Low horny bumps are scattered over the neck and head of our outdoor stegosaur. Design one bump that can be used in all eight places on a figure, 192 a year.

It is glued onto soft, silicone-skinned foam with scales some 20 to 25 mm long, and its foot is pressed about 5 mm into the surface. It should look grown, not made: longer than wide, with a ridge along the neck and a tip that leans toward the tail. About 12 mm should show. The fitter turns each one a little, so the same shape does not catch the eye.

It sees sun, rain and curious fingers, and moves with the neck, so keep it light.

The shape is irregular and the yearly number small, so I print it in PA12 powder; a mould would not pay. Paint gives the colour.

The foot is a pointed oval of about 48 × 30 mm, roughly two scales long. The bump is 17 mm high: 5 mm sinks into the skin and 12 mm shows. Its tip leans 8 mm toward one end, a keel runs along its length, and uneven furrows down the sides hide the regular outline.

Inside it is hollow, to save weight and powder, with a wall of about 1.8 mm at the sides, measured square to their slope. A floor closes the foot and gives the glue a broad face. An opening in the floor, about 0.3 of the foot's size, lets the loose powder out and is covered once the piece is glued on.

CAD program (FreeCAD, mm):

```python
"""Neck scute."""

import math
import FreeCAD as App
import Part
from FreeCAD import Vector

Z = Vector(0, 0, 1)


def random_numbers(seed):
    """Repeatable random numbers from 0 to 1 (Mersenne Twister)."""
    mask = 0xFFFFFFFF
    state = [19650218]
    for i in range(1, 624):
        state.append((1812433253 * (state[-1] ^ (state[-1] >> 30)) + i) & mask)
    i = 1
    for step in range(624 + 623):
        mixed = state[i - 1] ^ (state[i - 1] >> 30)
        if step < 624:
            state[i] = ((state[i] ^ (mixed * 1664525)) + seed) & mask
        else:
            state[i] = ((state[i] ^ (mixed * 1566083941)) - i) & mask
        i += 1
        if i == 624:
            state[0] = state[623]
            i = 1
    state[0] = 0x80000000

    i = 0
    while True:
        words = []
        for _ in range(2):
            y = (state[i] & 0x80000000) | (state[(i + 1) % 624] & 0x7FFFFFFF)
            state[i] = state[(i + 397) % 624] ^ (y >> 1) ^ (0x9908B0DF if y & 1 else 0)
            y = state[i]
            y ^= y >> 11
            y ^= (y << 7) & 0x9D2C5680
            y ^= (y << 15) & 0xEFC60000
            y ^= y >> 18
            words.append(y)
            i = (i + 1) % 624
        yield ((words[0] >> 5) * 67108864 + (words[1] >> 6)) / 9007199254740992


def closed(outlines):
    """The solid that these flat faces shut in."""
    faces = [Part.Face(Part.makePolygon(points + [points[0]])) for points in outlines]
    return Part.Solid(Part.Shell(faces))


def laced(rings, tip):
    """The outlines of the faces of a plain skin over rings of points, from a flat foot to a tip."""
    outlines = [rings[0][::-1]]
    count = len(rings[0])
    for a, b in zip(rings, rings[1:]):
        for k in range(count):
            n = (k + 1) % count
            outlines.append([a[k], b[n], b[k]])
            outlines.append([a[k], a[n], b[n]])
    last = rings[-1]
    for k in range(count):
        outlines.append([last[k], last[(k + 1) % count], tip])
    return outlines


def polar(radius, degrees):
    return Vector(radius * math.cos(math.radians(degrees)), radius * math.sin(math.radians(degrees)), 0)


CONE_RAYS = 22
CONE_WALL = 2.5  # measured level, at the foot's widest place; square to the sloping sides about 1.8 is left
CONE_VENT = 0.3  # of its glue face's size: the hole that lets the powder out


def cone(half_length, half_width, height, lean):
    """A horn on a pointed oval, with a keel along its length and uneven furrows down its sides."""
    dice = random_numbers(height)
    rim = []
    for k in range(CONE_RAYS):
        p = polar(1, 360 * (k - 0.3 + 0.6 * next(dice)) / CONE_RAYS)
        furrow = (0.01 + 0.08 * next(dice)) * (k % (CONE_RAYS // 2) % 2)
        rim.append(Vector(half_length * p.x, half_width * p.y * (0.6 + 0.4 * abs(p.y)), 0) * (1 - furrow))

    rings = []
    for t, size in ((0, 1), (0.16, 0.96), (0.45, 0.7), (0.75, 0.38), (0.95, 0.12)):
        rings.append([p * size + Vector(lean * t * t, 0, height * t) for p in rim])
    tip = Vector(lean, 0, height)

    size = 1 - CONE_WALL / half_width
    vent = [[p * CONE_VENT + Z * z for p in rim] for z in (-1, CONE_WALL - 0.5)]
    hollow = [[p * size + Z * 0.5 for p in points] for points in rings[1:]]
    room = closed(laced(vent + hollow, tip * size + Z * 0.5))

    horn = closed(laced(rings, tip)).cut(room)
    return max(horn.Solids, key=lambda s: s.Volume)


result = cone(24, 15, 17, 8)
Part.show(result)
```
